At three joints of a white robot arm, 24 countersunk screw heads lie in a shallow groove round the link. They need a cover that keeps out dust and splashes (IP54) and that a fitter can take off and put back by hand.

The groove has a floor of Ø86. It starts at the link's end face and runs back 9 mm to a shoulder, where the skin is Ø88. Beyond the end face, 0.8 mm away, a housing of Ø90 turns against the link at up to 30 rpm; the cover must never touch it while it turns. With the arm at rest, the cover can leave the groove only across that housing, which has 11 mm of plain Ø90 skin beside the seam. It carries no load. With three to an arm, we need 1,500 a year.

A plain elastic ring does this without any fastening. White silicone sleeving, cut to length, needs no mould, which 1,500 rings a year would hardly repay.

The bore is 83 mm, so a ring true to size is stretched by 3 mm on the groove floor and grips it. Rolling it across the seam onto the Ø90 housing stretches it by 90 / 83, or 8%, which is easy by hand.

A bore of 85.5 mm, stretched by only 0.5 mm, would grip too slightly to count on: even finely extruded sleeving this wide varies by about 1.3 mm either way, so a ring could come out 0.8 mm too wide for the floor, and a joint 25 K warmer takes up 0.5 mm by itself. A loose ring lets dust in and can drift against the turning housing. With the 83 mm bore even the widest ring, at 84.3 mm, is stretched by 1.7 mm, and still by 1.2 mm when warm. The narrowest, at 81.7 mm, takes a stretch of 10% to roll onto the housing, still easy by hand.

It is cut 8.8 mm wide for a 9 mm groove, and stretching narrows it to about 8.65 mm. Pushed against the shoulder, it ends about 0.35 mm inside the link's face and 1.15 mm from the turning housing. The wall is 1.25 mm and the outside Ø85.5 before stretching. Fitted, it stands about 0.2 mm proud of the skin, which I accept for a ring with one plain section.

CAD program (OpenSCAD, mm):

```openscad
// Seam band 20. z = 0 is its end at the groove's shoulder, and z runs toward the link's end face.

$fn = 256;

// stretch a side; the ring is drawn as cut, before it is stretched onto the groove's floor
BAND_STRETCH = 1.5;
BAND_WALL = 1.25;
GROOVE_DEPTH = 1;
BAND_WIDTH = 8.8;
BRANCH = 44;  // radius of the link's skin
REBATE = BRANCH - GROOVE_DEPTH;  // radius of the groove's floor
eps = 0.01;

module band() {
    difference() {
        cylinder(r = REBATE - BAND_STRETCH + BAND_WALL, h = BAND_WIDTH);
        translate([0, 0, -eps])
            cylinder(r = REBATE - BAND_STRETCH, h = BAND_WIDTH + 2 * eps);
    }
}

band();
```
